We need 50,000 a year of the upper shell that closes a robotic mower's electronics housing against sun and splashes. From the ground under the axle (x right, y forward, z up), the lower shell's rim lies at z 146.5 and falls forward at 7°; it has a 3.5 mm sealing cord and takes 4.2 mm screws at (±72.5, −99), (±139, −22), (±139, 95), (±138.5, 205), (±138, 312) and (±55, 380). The shell carries a handle at (±75, −71, 183), pulled rearward with 210 N; a 99 × 48 mm stop button, pushed with 150 N, whose two 7.8 mm posts stand at (±35, −20) and which lands at z 251; and, at y 190, a height knob with an 18 mm stem, a floor at z 196.5 and two sprung 6 mm balls on a 25 mm radius. A 92 × 76 mm board with a 66 × 28 mm display hangs inside at z 229, centred on (0, 62); the display's middle is at y 79, and 58 × 22 mm of it must show, centred at y 80. Three Hall boards hang there too: two at z 140, with screws at (±106, 218) and (±106, 252), and one under the stop button at z 241, with screws at (±17, −20). On top, a rain sensor sits at z 241 with two M4 electrodes at (±17, 123), and a keypad's film tail goes in at y 34. One lid covers keypad and display, another the knob and its well; each is held shut by a 6 × 2 mm magnet let into the shell.

The shell must stay tight and keep its colour outdoors, so it is moulded in ASA with a 3 mm wall. A skirt hangs 5.5 mm below the rim plane and covers the joint. Twelve lugs sink the screw heads by 1.6 mm.

Water will collect round the button. Its two sleeves therefore rise 9.5 mm above the well's floor, and a notch drains the well. The sleeves guide the posts over 31 mm, which keeps the button from jamming. Their bores are oblong, 9.2 × 8.2 mm at the narrow end, so that either end of the button can go down alone.

A low dam round the knob's well turns run-off aside. The knob's hole is 18.3 mm, with a counterbore for an O-ring, and two blind pockets hold the balls and their springs. Bosses for the boards hang from the roof with blind holes, so no board screw pierces the housing. A rib across each handle boss spreads the pull into the roof.

The model, in CadQuery:

```python
"""Deck."""

import math
import cadquery as cq

WALL = 3                                    # of the shell
PILOT = {4.2: 3.4, 3.5: 2.8, 2.9: 2.3}      # cored holes for thread-forming screws
RIM_Z, RIM_TILT = 146.5, 7                  # the rim over the axle; it falls toward the nose
RIM_PLAN = [(54, -97.7, 60), (98, -76.5, 30), (129.8, -36, 14), (128.4, 332, 44), (91, 373, 44)]
FLANGE_W = 7
SKIRT_H = 5.5
RIM_SCREWS = [(72.5, -99, -66), (139, -22, 0), (139, 95, 0), (138.5, 205, 0), (138, 312, 0), (55, 380, 90)]  # x, y, the way it faces
LUG_T, LUG_SUNK = 4, 1.6                    # under each rim screw, and round its head
LEDGE_Z, LEDGE_END, HOOD_TILT = 183, 105, 12.5
CONSOLE_PLAN = [(71, -66, 24), (90, 215, 300), (66, 352, 45)]
CONSOLE_Z, CONSOLE_TILT, CREST_Y, BONNET_TILT = 251.5, 6, 140, 15  # CONSOLE_Z: over the axle
HANDLE_FOOT = (75, -71)
HANDLE_SEAT = 187
STOP_Y = -20
STOP_W = 99
STOP_L = 48
STOP_FLOOR = 251
STOP_POST_X = 35
STOP_SLEEVE_Z, STOP_SLEEVE_TOP, STOP_BORE = 228, 260.5, (9.2, 8.2, 4)  # oblong, so that either end of the button can go down alone
STOP_FOAM, STOP_FOAM_SEAT = (7.6, 11, 2), 1.4  # washer that closes each sleeve
DETENT_COIL = (0.5, 5.5)
DISPLAY_Y = 80
DISPLAY = (58, 22)
RAIN_Y = 123
RAIN_Z = 241
RAIN_W = 56
ELECTRODE_X = 17
LID_PLANS = [(64, 19, 12), (64, 100, 12)], [(58, 7, 12), (50, 104, 30)]
CATCH_AT = [(53.5, 32), (32, 87)]
CATCH = (6, 2)
GRIP_W = 36
MAGNET_AT = (106, 235)
DISC_Y = 190
KNOB_FLOOR = 196.5
KNOB_R = 33
KNOB_STEM = 18
KNOB_SLEEVE_Z = 190.5
DETENT_R = 25
DETENT_BALL = 6
DETENT_Z = 201.5
DETENT_SPRING = 6.4
DETENT_SEAT = round(DETENT_Z - math.sqrt((DETENT_BALL / 2) ** 2 - (DETENT_COIL[1] / 2 - DETENT_COIL[0]) ** 2), 1)  # where the ball lies in its spring
PANEL_AT = (0, 62, 229)
PANEL_HOLES = [(x, y) for x in (-41, 41) for y in (-33, 33)]
SENSOR_HOLES = [(-17, 0), (17, 0)]
BUMP_BOARD_Z, STOP_BOARD_Z = 140, 241
TAIL_Y = 34                                 # where the keypad's tail goes through the deck


def tan(degrees):
    return math.tan(math.radians(degrees))


def rim_z(y):
    return RIM_Z - y * tan(RIM_TILT)


def tilted(z, degrees, y=0):
    """A plane through height z at y that falls toward the nose."""
    return cq.Plane((0, y, z), (1, 0, 0), (0, tan(degrees), 1))


RIM = tilted(RIM_Z, RIM_TILT)
CONSOLE = tilted(CONSOLE_Z, CONSOLE_TILT)
CREST_Z = CONSOLE_Z - CREST_Y * tan(CONSOLE_TILT)
BONNET = tilted(CREST_Z, BONNET_TILT, CREST_Y)


def both(half):
    """A right half's corners and their mirror images."""
    return [*half, *((-c[0], *c[1:]) for c in reversed(half) if c[0])]


def oblong(w, l, r=0, x=0, y=0):
    return [(x + i * w / 2, y + j * l / 2, r) for i, j in ((1, -1), (1, 1), (-1, 1), (-1, -1))]


def contour(corners, inset=0, z=0):
    """The lines and arcs through corners (x, y) or (x, y, radius), moved in by inset."""
    points = [cq.Vector(c[0], c[1], z) for c in corners]
    if sum(a.cross(b).z for a, b in zip(points, points[1:] + points[:1])) < 0:
        return contour(corners[::-1], inset, z)
    ends, arcs = [], []
    for k, p in enumerate(points):
        a, b = (p - points[k - 1]).normalized(), (points[(k + 1) % len(points)] - p).normalized()
        turn, inward = math.atan2(a.cross(b).z, a.dot(b)), cq.Vector(0, 0, 1).cross(a + b).normalized()
        p = p + inward * (inset / math.cos(turn / 2))
        r = max(corners[k][2] - inset * math.copysign(1, turn), 0.3) if corners[k][2:] and corners[k][2] else 0
        leg, sag = r * abs(math.tan(turn / 2)), math.copysign(r / math.cos(turn / 2) - r, turn)
        ends.append((p - a * leg, p + b * leg))
        arcs.append([cq.Edge.makeThreePointArc(p - a * leg, p + inward * sag, p + b * leg)] if r else [])
    return [e for k, arc in enumerate(arcs) for e in (*arc, cq.Edge.makeLine(ends[k][1], ends[(k + 1) % len(ends)][0]))]


def outline(corners, inset=0, z=0):
    return cq.Face.makeFromWires(cq.Wire.assembleEdges(contour(corners, inset, z)))


def cone_wall(a, b):
    """The conical face between two arcs round one axis."""
    p, q, centre = a.startPoint(), b.startPoint(), a.arcCenter()
    profile = cq.Face.makeFromWires(cq.Wire.makePolygon([p, q, cq.Vector(q.x, q.y, p.z)], close=True))
    axis = a.tangentAt(0).cross(a.tangentAt(0.5)).normalized()
    wedge = cq.Solid.revolve(profile, math.degrees(a.Length() / a.radius()), centre, centre + axis)
    return next(f for f in wedge.Faces() if f.geomType() == "CONE")


def block(corners, z0, z1, draft=1, inset=0):
    """The outline at z0, drawn up or down to z1 and narrowing on the way."""
    if not draft:
        return cq.Solid.extrudeLinear(outline(corners, inset, z0), cq.Vector(0, 0, z1 - z0))
    root, tip, walls = contour(corners, inset, z0), contour(corners, inset + abs(z1 - z0) * tan(draft), z1), []
    for a, b in zip(root, tip):
        if a.geomType() == "LINE":
            quad = [a.startPoint(), a.endPoint(), b.endPoint(), b.startPoint()]
            walls.append(cq.Face.makeFromWires(cq.Wire.makePolygon(quad, close=True)))
        elif math.dist(a.arcCenter().toTuple()[:2], b.arcCenter().toTuple()[:2]) < 1e-6:
            walls.append(cone_wall(a, b))
        else:
            walls.append(cq.Face.makeRuledSurface(a, b))
    caps = [cq.Face.makeFromWires(cq.Wire.assembleEdges(edges)) for edges in (root, tip)]
    return cq.Solid.makeSolid(cq.Shell.makeShell([caps[0], *walls, caps[1]]))


def box(x0, x1, y0, y1, z0, z1):
    return cq.Solid.makeBox(abs(x1 - x0), y1 - y0, z1 - z0, cq.Vector(min(x0, x1), y0, z0))


def across(corners, x0=-250, x1=250, inset=0):
    """A side outline (y, z) drawn along x."""
    side = outline(corners, inset).moved(cq.Plane.named("YZ", (x0, 0, 0)).location)
    return cq.Solid.extrudeLinear(side, cq.Vector(x1 - x0, 0, 0))


def peg(x, y, z0, z1, d, draft=1):
    """A round boss or core pin from its root z0 to its tip z1, d across at the tip."""
    h, root, way = abs(z1 - z0), cq.Vector(x, y, z0), cq.Vector(0, 0, math.copysign(1, z1 - z0))
    return cq.Solid.makeCone(d / 2 + h * tan(draft), d / 2, h, root, way) if draft else cq.Solid.makeCylinder(d / 2, h, root, way)


def bore(x, y, z0, z1, d):
    return peg(x, y, z0, z1, d, 0)


def pilot(x, y, mouth, end, screw):
    """A cored hole with draft for a thread-forming screw."""
    return peg(x, y, mouth, end, PILOT[screw] - abs(end - mouth) * tan(0.55), 0.55)


def rib(p, q, z0, z1, t, draft=0.6):
    """A rib from p to q in plan, from its root z0 to its edge z1, t thick at the edge."""
    p, q, grow = cq.Vector(*p), cq.Vector(*q), 2 * abs(z1 - z0) * tan(draft)
    place = cq.Plane((p + q) * 0.5, q - p, (0, 0, 1)).location
    return block(oblong((q - p).Length + grow, t + grow), z0, z1, draft).moved(place)


def below(plane, dz=0):
    return box(-300, 300, -300, 600, -300, 0).moved(plane.location).moved(cq.Location((0, 0, dz)))


def rounded(solid, r, plane=cq.Plane.named("XY"), z=0):
    """The solid with the edges that lie z over the plane rounded."""
    on = [e for e in solid.Edges() if all(abs(plane.toLocalCoords(e.positionAt(t)).z - z) < 0.01 for t in (0, 0.5, 1))]
    return solid.fillet(r, on)


def pair(*shapes):
    """Features of the right side, and their mirror images."""
    return [*shapes, *(s.mirror("YZ") for s in shapes)]


def group(shapes):
    """Several features on one workplane."""
    return cq.Workplane("XY").newObject(shapes)


def rim_band(inset0, dz0, inset1, dz1):
    """A slab of the rim's outline between two heights over the rim."""
    wires = [outline(both(RIM_PLAN), i).outerWire().moved(tilted(RIM_Z + dz, RIM_TILT).location) for i, dz in ((inset0, dz0), (inset1, dz1))]
    return cq.Solid.makeLoft(wires, True)


def border(faces):
    """Edges that belong to only one of the faces."""
    edges = [e for f in faces for e in f.Edges()]
    return [e for e in edges if sum(e.isSame(other) for other in edges) == 1]


def top_edges(solid, z):
    """Edges round the roof: those of faces that look up, where they meet a wall."""
    return border([f for f in solid.Faces() if f.normalAt().z > 0.6 and f.Center().z > z])


def deck_body(inset):
    """The deck's outside (inset 0), or a body that lies so far inside it."""
    roof = [(-150, LEDGE_Z), (LEDGE_END, LEDGE_Z, 100), (420, LEDGE_Z - (420 - LEDGE_END) * tan(HOOD_TILT)), (420, 50), (-150, 50)]
    base = rim_band(inset - 1.5, -1 if inset else 0, inset + 2.5, 60).intersect(across(roof, inset=inset)).clean()
    base = base.fillet(10 - inset, top_edges(base, 110))
    # a dished ramp under the handle, blended into the rear wall and the ledge
    mouth = outline(both([(45, 167.5, 30), (92, 195), (92, 200)]), -1.1 * inset).moved(cq.Plane.named("XZ", (0, -104, 0)).location)
    scoop = cq.Solid.extrudeLinear(mouth, cq.Vector(0, 50, 50 * tan(22)))
    dished = base.cut(scoop).clean().Solids()[0]
    ramp = [f for f in dished.Faces() if all(scoop.distance(v) < 0.01 for v in f.Vertices())]
    base = dished.fillet(5 - inset, border(ramp))
    brow = 255
    ridge = [(-100, CONSOLE_Z + 100 * tan(CONSOLE_TILT)), (CREST_Y, CREST_Z, 50), (brow, CREST_Z - (brow - CREST_Y) * tan(BONNET_TILT), 120), (400, 143), (400, 50), (-100, 50)]
    console = block(both(CONSOLE_PLAN), 110, 275, 4, inset).intersect(across(ridge, inset=inset)).clean()
    console = console.fillet(6 - inset, top_edges(console, 140)).cut(below(RIM, 10 - inset)).clean()
    pad = block(oblong(RAIN_W + 8, 34, 6, y=RAIN_Y), 230 - inset, RAIN_Z - inset, 10, inset)
    stop_well = block(oblong(STOP_W + 2.2, STOP_L + 2.2, 9, y=STOP_Y), 275, STOP_FLOOR - inset, 1.5, -inset)
    knob_well = peg(0, DISC_Y, 250, KNOB_FLOOR - inset, 2 * (KNOB_R + 3 + inset), 1.5)
    body = cq.Workplane(obj=base).union(console).union(pad)
    if not inset:
        collar = block(oblong(STOP_W + 11, STOP_L + 11, 13, y=STOP_Y), 244, 275, 3).intersect(below(CONSOLE, 3.5)).clean()
        dam = peg(0, DISC_Y, 210, 245, 2 * KNOB_R + 11.4, 1).intersect(below(BONNET, 1.5))  # keeps run-off out of the knob's well
        body = body.union(dam).union(rounded(collar, 1.5, CONSOLE, 3.5 * math.cos(math.radians(CONSOLE_TILT))))
    return body.cut(stop_well).cut(knob_well).val()


def board_bosses():
    """Place and seat of each boss that hangs under the deck for a board."""
    panel = [(PANEL_AT[0] + x, PANEL_AT[1] + y, PANEL_AT[2]) for x, y in PANEL_HOLES]
    bump = [(side * MAGNET_AT[0] + y, MAGNET_AT[1] + x, BUMP_BOARD_Z) for side in (1, -1) for x, y in SENSOR_HOLES]
    return [*panel, *bump, *((x, STOP_Y + y, STOP_BOARD_Z) for x, y in SENSOR_HOLES)]


def catch_seats():
    """The plane of the floor under each of the deck's two lid magnets"""
    return [cq.Plane(plane.toWorldCoords((*at, -CATCH[1])), plane.xDir, plane.zDir) for plane, at in zip((CONSOLE, BONNET), CATCH_AT)]


mid, under = deck_body(WALL / 2), KNOB_FLOOR - WALL
skirt = 0.4 + FLANGE_W
detents = [(side * DETENT_R, DISC_Y) for side in (1, -1)]

deck = cq.Workplane(obj=deck_body(0))
# flange with a skirt over the lower shell's rim, and twelve screw lugs
deck = deck.union(rounded(rim_band(-skirt - 2.7, -SKIRT_H, -skirt - 2.4, 2.6), 1.5, RIM, 2.6 * math.cos(math.radians(RIM_TILT))))
deck = deck.union(group(pair(*(
    rounded(peg(x, y, rim_z(y) - 8, rim_z(y) + LUG_T + LUG_SUNK, 15.3, 2), 2.5, z=rim_z(y) + LUG_T + LUG_SUNK).cut(below(RIM, -SKIRT_H))
    for x, y, _ in RIM_SCREWS))))
x, y, _ = RIM_SCREWS[2]
gate = box(x + 6, x + 8.1, -2, 2, 0, 2.6).moved(cq.Location((0, y, rim_z(y) - SKIRT_H), (1, 0, 0), -RIM_TILT))
deck = deck.union(group(pair(gate)))  # flat for the gate
pocket = [(5.6, -3.1, 4.4), (5.6, 3.1, 4.4), (-7, 9.6), (-7, -9.6)]
deck = deck.cut(group([
    rim_band(-skirt - 0.3, -SKIRT_H - 1, -skirt, 0),
    *pair(*(block(pocket, rim_z(y) - 9, rim_z(y) + 3, 1).moved(cq.Location((x, y, 0), (0, 0, 1), facing)).intersect(below(RIM))
            for x, y, facing in RIM_SCREWS))]))
deck = deck.cut(deck_body(WALL))

# inside: bosses for the boards and the handle, sleeves for the stop button and the knob
deck = deck.union(group([peg(x, y, z + 20, z, 5.6, 0.6).intersect(mid) for x, y, z in board_bosses()]
                        + pair(peg(*HANDLE_FOOT, LEDGE_Z - 1, HANDLE_SEAT - 19, 8.4))))
deck = deck.union(group(pair(
    rib((HANDLE_FOOT[0], HANDLE_FOOT[1] - 25), (HANDLE_FOOT[0], HANDLE_FOOT[1] + 30), LEDGE_Z - 1, HANDLE_SEAT - 18, 1.8).intersect(mid))))
deck = deck.union(group([peg(x, y, z + 3, z - 2.4, 10).intersect(mid) for x, y, z in (seat.origin.toTuple() for seat in catch_seats())]))
deck = deck.union(group(pair(peg(STOP_POST_X, STOP_Y, STOP_FLOOR - 1, STOP_SLEEVE_Z, 13.4),
                             peg(STOP_POST_X, STOP_Y, STOP_FLOOR - 1, STOP_SLEEVE_TOP, 12.8))))
deck = deck.union(group([peg(0, DISC_Y, under + 1, KNOB_SLEEVE_Z, KNOB_STEM + 7), *(peg(x, y, under + 1, under - 2.5, 10) for x, y in detents)]))
deck = deck.union(group([peg(x, y, KNOB_FLOOR - 1, DETENT_Z + 1.4, 10) for x, y in detents]))

# holes, the knob's index mark, a finger notch before each lid, and drains for the handle's feet and the button's well
holes = [
    *pair(*(bore(x, y, rim_z(y) - 2, rim_z(y) + 6, 4.6).fuse(bore(x, y, rim_z(y) + LUG_T, rim_z(y) + 7, 8.6)) for x, y, _ in RIM_SCREWS)),
    *(bore(x, y, z - 1, z + 8.5, PILOT[2.9]) for x, y, z in board_bosses()),
    *(bore(seat.origin.x, (seat.origin + seat.zDir).y, seat.origin.z - 2, seat.origin.z + 5, CATCH[0] + 0.5).cut(below(seat)) for seat in catch_seats()),
    *pair(block(oblong(*STOP_BORE, STOP_POST_X, STOP_Y), STOP_SLEEVE_TOP, STOP_SLEEVE_Z, 0.55, (STOP_SLEEVE_Z - STOP_SLEEVE_TOP) * tan(0.55)),
          bore(STOP_POST_X, STOP_Y, STOP_SLEEVE_Z - 1, STOP_SLEEVE_Z + STOP_FOAM_SEAT, STOP_FOAM[1] + 0.2),
          pilot(*HANDLE_FOOT, LEDGE_Z + 1, HANDLE_SEAT - 17, 4.2),
          bore(ELECTRODE_X, RAIN_Y, RAIN_Z - 5, RAIN_Z + 1, 4.2)),
    bore(0, DISC_Y, under - 4, KNOB_FLOOR + 1, KNOB_STEM + 0.3),
    bore(0, DISC_Y, KNOB_FLOOR - 2.6, KNOB_FLOOR + 1, KNOB_STEM + 3.2),
    *(bore(x, y, DETENT_SEAT - DETENT_SPRING, DETENT_Z + 2, DETENT_BALL + 0.3) for x, y in detents),
    block(oblong(*DISPLAY, 2, y=DISPLAY_Y), 234, 250, 0),
    block(oblong(16, 3, 1, y=TAIL_Y), 240, 252, 0),
    box(-48, -41, 51, 52.2, -0.6, 1).moved(BONNET.location),
    *(block(oblong(GRIP_W + 9, 10, 3, y=y), 1, -0.6, 30).moved(plane.location)
      for plane, y in ((CONSOLE, LID_PLANS[0][0][1] - 2), (BONNET, LID_PLANS[1][1][1] + 2))),
    *pair(box(9, 15, 2, 10, -0.4, 1).moved(cq.Location((*HANDLE_FOOT, LEDGE_Z)))),
    block(oblong(8, 10, y=STOP_Y + STOP_L / 2 + 3), 262, STOP_FLOOR + 0.2, 3),
]
deck = deck.cut(group(holes))

result = deck
```
